The body of a 220 V tube centrifuge, 10,000 a year, is wiped with ethanol; its motor can pull 9 N sideways at 46 Hz and may heat its seat to 78 °C. From the bottom rim's centre (z up, front at -y) it meets a 114 mm square base plate with four 2.9 mm screws at x, y ±43, reaching z 32; a motor with a 35 mm face at z 38, M3 screws at x ±13.5, 38 mm coil and 12 mm shaft collar; and a 112 mm lid, resting at z 38.5, opening 92° on 2.5 mm pins at x ±35, y 65.5, z 42. It holds a 19.8 x 6.4 x 9.7 mm lever switch, top at y -43.7, z 40.5, which spills must not pass; an M6 lamp in front at z 23.5; and behind, an 11 mm cord bushing, M12 fuse holder and air outlet.

The shell must be stiff, flame-retardant and full of fixings, so it is injection moulded in ABS V0 with 2.5 mm walls and 1° of draft.

- **Deck:** its top is at 42 mm. The motor sits on a 1.5 mm high ring and two pads. Two ribs each way, 8 mm deep, pass just outside the motor's face and coil, to keep the deck's own frequency above 46 Hz; that is to be tested.
- **Ledge:** the step at 38.5 mm stops the lid.
- **Switch pocket:** a closed well whose floor sets the switch's height. Its one hole, for the leads, is sealed at assembly.
- **Hinge posts:** 11 mm wide channels, hollow from the rear to keep the wall even. Their tops stop the open lid at 92°.
- **Bosses:** a 3.8 mm clearance bore up to z 22, then a 2.4 mm pilot, which leaves the screws about 9 mm of full thread behind their points.
- **Rear wall:** 16 slots of 2 x 13 mm give about 400 mm² for the air. The cord and fuse holes have flats against turning.

The model, in CadQuery:

```python
"""Housing. The ledge stops the shut lid. The motor is screwed hard to the deck, whose ribs are to keep its own frequency above the running speed."""

from math import cos, hypot, radians, tan
import cadquery as cq

DRAFT, RIB_DRAFT = 1, 0.6
SLOPE = tan(radians(DRAFT))
FOOT_PITCH = 86
M3_CLEAR = 3.4
WIDTH, CORNER_R, WALL, LEDGE = 114, 10, 2.5, 38.5
DECK_W, DECK_L, DECK_R, DECK = 106.4, 105.6, 7, 42
SLOT_W, SLOT_L, SLOT_END = 7, 20.4, -33.5
SHAFT_HOLE_D, MOTOR_PITCH = 12, 27
LAMP_Z, LAMP_D = 23.5, 6
BOSS_D, RIB_T, RIB_Z = 6, 1.2, 18
BOSS_BORES = (3.8, 0, 22), (2.4, 22, DECK - WALL)  # diameter, from, to: clearance, then the pilot, cored to the deck
DECK_RIBS, DECK_RIB_T, DECK_RIB_H = (38, 43), 1.5, 8  # two ribs each way, round the motor
PAD_H, PAD_D, PAD_RING_D = 1.5, 7, 33  # the motor's seat: a ring and two screw pads
CORD_X = 4
CORD_Z = 13
BUSH_D = 11
BUSH_FLATS = 9.7
FUSE_X, FUSE_Z, FUSE_D, FUSE_FLAT = -26, 16, 12, 5.1  # M12 fuse holder with a flat against turning
OUTLETS, OUTLET_PITCH, OUTLET_W, OUTLET_L, OUTLETS_AT = 8, 4, 2, 13, [(0, 27.5), (29, 13)]  # air outlets
HINGE_X = 35
HINGE_Y = 65.5
EAR_R = 3.25
POST_W, POST_FRONT, POST_BACK, POST_R, POST_WALL = 11, 62.5, 72, 4.5, 3.2
POST_FOOT, POST_HEEL = 25, 32  # the gusset under the post
PIN_HOLE_D = 2.5
HINGE_LIFT = 0.3  # the shut lid lands at the front first
LID_OPEN = 92
LID_W = 112
SWITCH_H = 9.7
SWITCH_SUNK = 1.5
LEADS_Y = 6.5
LEAD_HOLE_D = 4.4
POCKET_WALL = 1.4
PIN_Z = LEDGE + HINGE_LIFT + EAR_R
SWITCH_Y, SWITCH_FLOOR = SLOT_END - SLOT_L / 2, DECK - SWITCH_SUNK - SWITCH_H
CORNERS = [(x * FOOT_PITCH / 2, y * FOOT_PITCH / 2) for x in (-1, 1) for y in (-1, 1)]
MOUNTS = [(x * MOTOR_PITCH / 2, 0) for x in (-1, 1)]


def rounded_rect(width, length, radius):
    return cq.Sketch().rect(width, length).vertices().fillet(radius)


def housing_room():
    """The hollow inside the housing."""
    upper = (
        cq.Workplane("XY", origin=(0, 0, LEDGE - WALL))
        .placeSketch(rounded_rect(DECK_W - 2 * WALL, DECK_L - 2 * WALL, DECK_R - WALL))
        .extrude(DECK - LEDGE, taper=5)
    )
    return (
        cq.Workplane("XY")
        .placeSketch(rounded_rect(WIDTH - 2 * WALL, WIDTH - 2 * WALL, CORNER_R - WALL))
        .extrude(LEDGE - WALL, taper=DRAFT)
        .faces(">Z").edges().fillet(0.8)
        .union(upper)
        .faces(">Z").edges().fillet(0.8)
    )


def hinge_post():
    """A channel, open to the rear and rounded in front; the open lid's rear wall lies on its top, out to its square rear edge."""
    root, lean = WIDTH / 2 - WALL / 2 - LEDGE * SLOPE, radians(LID_OPEN - 90 - DRAFT)
    reach = HINGE_Y - LID_W / 2 + EAR_R * SLOPE
    top = [(y, PIN_Z + reach / cos(lean) - (y - HINGE_Y) * tan(lean)) for y in (POST_FRONT + 0.2, POST_BACK)]
    outline = [(root, POST_FOOT), (POST_BACK, POST_HEEL), top[1], top[0], (POST_FRONT, LEDGE), (root, LEDGE)]
    side = cq.Sketch().polygon(outline + outline[:1]).vertices(">Y").fillet(POST_R)
    post = cq.Workplane("YZ").placeSketch(side).extrude(POST_W, both=True)
    post = post.intersect(
        cq.Workplane("XZ", origin=(0, root, 0)).rect(POST_W + 0.2, 4 * LEDGE).extrude(-20, taper=RIB_DRAFT)
    )
    for floor, ceiling in ((root, LEDGE - 2.2), (HINGE_Y, top[1][1] - POST_WALL)):
        post = post.cut(
            cq.Workplane("XZ", origin=(0, POST_BACK, ceiling - LEDGE / 2))
            .placeSketch(rounded_rect(POST_W - 2 * POST_WALL, LEDGE, 1.5))
            .extrude(POST_BACK - floor, taper=DRAFT)
        )
    pin_hole = cq.Workplane("YZ", origin=(0, HINGE_Y, PIN_Z)).circle(PIN_HOLE_D / 2).extrude(POST_W, both=True)
    return post.cut(pin_hole)


def switch_pocket():
    """A closed well: its floor sets the switch's height and keeps spills out of the housing."""
    return (
        cq.Workplane("XY", origin=(0, SWITCH_Y, DECK))
        .rect(SLOT_W, SLOT_L)
        .extrude(SWITCH_FLOOR - DECK, taper=RIB_DRAFT)
    )


def housing_core():
    """The hollow, less the bosses and ribs that stand in it."""
    ceiling = DECK - WALL
    core = housing_room()
    core = core.cut(
        cq.Workplane("XY").pushPoints(CORNERS).circle(BOSS_D / 2).extrude(ceiling, taper=-RIB_DRAFT)
    )
    core = core.cut(  # ribs tie the bosses to the corners
        cq.Workplane("XY", origin=(0, 0, RIB_Z))
        .polarArray(hypot(*CORNERS[0]) + 20 / 2, 45, 360, 4)
        .rect(20, RIB_T)
        .extrude(ceiling - RIB_Z, taper=-RIB_DRAFT)
    )
    for bore, start, end in BOSS_BORES:
        core = core.union(
            cq.Workplane("XY", origin=(0, 0, start))
            .pushPoints(CORNERS)
            .circle(bore / 2)
            .extrude(end - start, taper=RIB_DRAFT)
        )
    for size, spots in (
        ((DECK_RIB_T, WIDTH), [(x * DECK_RIBS[0] / 2, 0) for x in (-1, 1)]),
        ((WIDTH, DECK_RIB_T), [(0, y * DECK_RIBS[1] / 2) for y in (-1, 1)]),
    ):
        core = core.cut(
            cq.Workplane("XY", origin=(0, 0, ceiling))
            .pushPoints(spots)
            .rect(*size)
            .extrude(-DECK_RIB_H, taper=RIB_DRAFT)
        )
    # motor seat
    deck = cq.Workplane("XY", origin=(0, 0, ceiling))
    core = core.cut(deck.circle(PAD_RING_D / 2).circle(PAD_RING_D / 2 - DECK_RIB_T).extrude(-PAD_H))
    core = core.cut(deck.pushPoints(MOUNTS).circle(PAD_D / 2).extrude(-PAD_H))
    core = core.cut(  # walls and floor of the switch's pocket
        cq.Workplane("XY", origin=(0, SWITCH_Y, ceiling))
        .rect(SLOT_W + 2 * POCKET_WALL, SLOT_L + 2 * POCKET_WALL)
        .extrude(SWITCH_FLOOR - POCKET_WALL - ceiling, taper=RIB_DRAFT)
    )
    return core.union(
        cq.Workplane("XY", origin=(0, SWITCH_Y + LEADS_Y, SWITCH_FLOOR))
        .circle(LEAD_HOLE_D / 2)
        .extrude(-POCKET_WALL)
    )


core, post, pocket = housing_core(), hinge_post(), switch_pocket()
housing = (
    cq.Workplane("XY")
    .placeSketch(rounded_rect(WIDTH, WIDTH, CORNER_R))
    .extrude(LEDGE, taper=DRAFT)
    .faces(">Z").edges().fillet(1)
    .union(
        cq.Workplane("XY", origin=(0, 0, LEDGE))
        .placeSketch(rounded_rect(DECK_W, DECK_L, DECK_R))
        .extrude(DECK - LEDGE, taper=DRAFT)
    )
    .faces(">Z").edges().fillet(1)
)
for x in (-HINGE_X, HINGE_X):
    housing = housing.union(post.translate((x, 0, 0)))
housing = housing.cut(core)

# Openings in the deck
housing = housing.cut(pocket)
deck = cq.Workplane("XY", origin=(0, 0, DECK))
housing = housing.cut(deck.circle(SHAFT_HOLE_D / 2).extrude(-WALL - PAD_H))
housing = housing.cut(deck.pushPoints(MOUNTS).circle(M3_CLEAR / 2).extrude(-WALL - PAD_H))

# Openings in the front and rear walls
housing = housing.cut(
    cq.Workplane("XZ", origin=(0, -WIDTH / 2, LAMP_Z)).circle(LAMP_D / 2 + 0.1).extrude(-2 * WALL)
)
outlets = [
    (x + (i - (OUTLETS - 1) / 2) * OUTLET_PITCH, z)
    for x, z in OUTLETS_AT
    for i in range(OUTLETS)
]
rear_openings = (
    cq.Sketch()
    .push([(CORD_X, CORD_Z)])
    .circle(BUSH_D / 2 + 0.1)
    .rect(BUSH_FLATS + 0.2, 2 * BUSH_D, mode="i")
    .reset()
    .push([(FUSE_X, FUSE_Z)])
    .circle(FUSE_D / 2 + 0.1)
    .reset()
    .push([(FUSE_X + FUSE_FLAT + 0.1 + 2 / 2, FUSE_Z)])
    .rect(2, FUSE_D, mode="s")
    .reset()
    .push(outlets)
    .slot(OUTLET_L - OUTLET_W, OUTLET_W, angle=90)
    .reset()
)
housing = housing.cut(
    cq.Workplane("XZ", origin=(0, WIDTH / 2, 0)).placeSketch(rear_openings).extrude(2 * WALL)
)

result = housing
```
